Behind the stator of a servo motor, a ring of soldered pins and a circuit board sit close to the earthed aluminium housing, at 325 V. We want a barrier between them, 20,000 a year. From the stator's rear face, the housing's 56 H6 bore runs 17 mm back to the rim of a bearing shield. The board is 55 mm in diameter and lies 8.5 to 10.1 mm back. The pins end at 12.2 mm, and the wires wrapped round them reach out to 26.6 mm from the axis. The barrier goes in from the rear over the board, and sees the winding's heat.

Only 0.5 mm is free between board and bore, so the barrier must be thin and keep its shape unaided. I wind aramid paper on a mandrel to a tube with a 0.2 mm wall and cut it to length. A moulded sleeve this thin would be hard to fill.

The outside is 55.96 mm, which slides into the 56 mm bore. Inside, 0.28 mm is left all round the board, so the tube passes over it. A length of 16.5 mm covers pins, wires and board from the stator's face, and stops 0.5 mm short of the shield, so that the shield seats on its own step and doesn't crush the paper.

The part in build123d (millimetres):

```python
"""Insulating band. Lines the bore from the stack to the shield."""

from build123d import *

FLANGE_T = 9
HOUSING_L = 112.8
BORE = 56
HOUSING_END = FLANGE_T + HOUSING_L
STACK_AT, STACK_L = 32, 63  # sheets of 0.35
BAND_T, BAND_PLAY = 0.2, 0.04  # insulates pins and board from the housing
STACK_END = STACK_AT + STACK_L
SHIELD_SUNK = 4.3
SHIELD_L = 5.5
RIM_END = SHIELD_SUNK + SHIELD_L
STANDING = (Align.CENTER, Align.CENTER, Align.MIN)

with BuildPart() as part:
    Cylinder((BORE - BAND_PLAY) / 2, HOUSING_END - RIM_END - STACK_END - 0.5, align=STANDING)
    Hole((BORE - BAND_PLAY) / 2 - BAND_T)

result = part.part
```
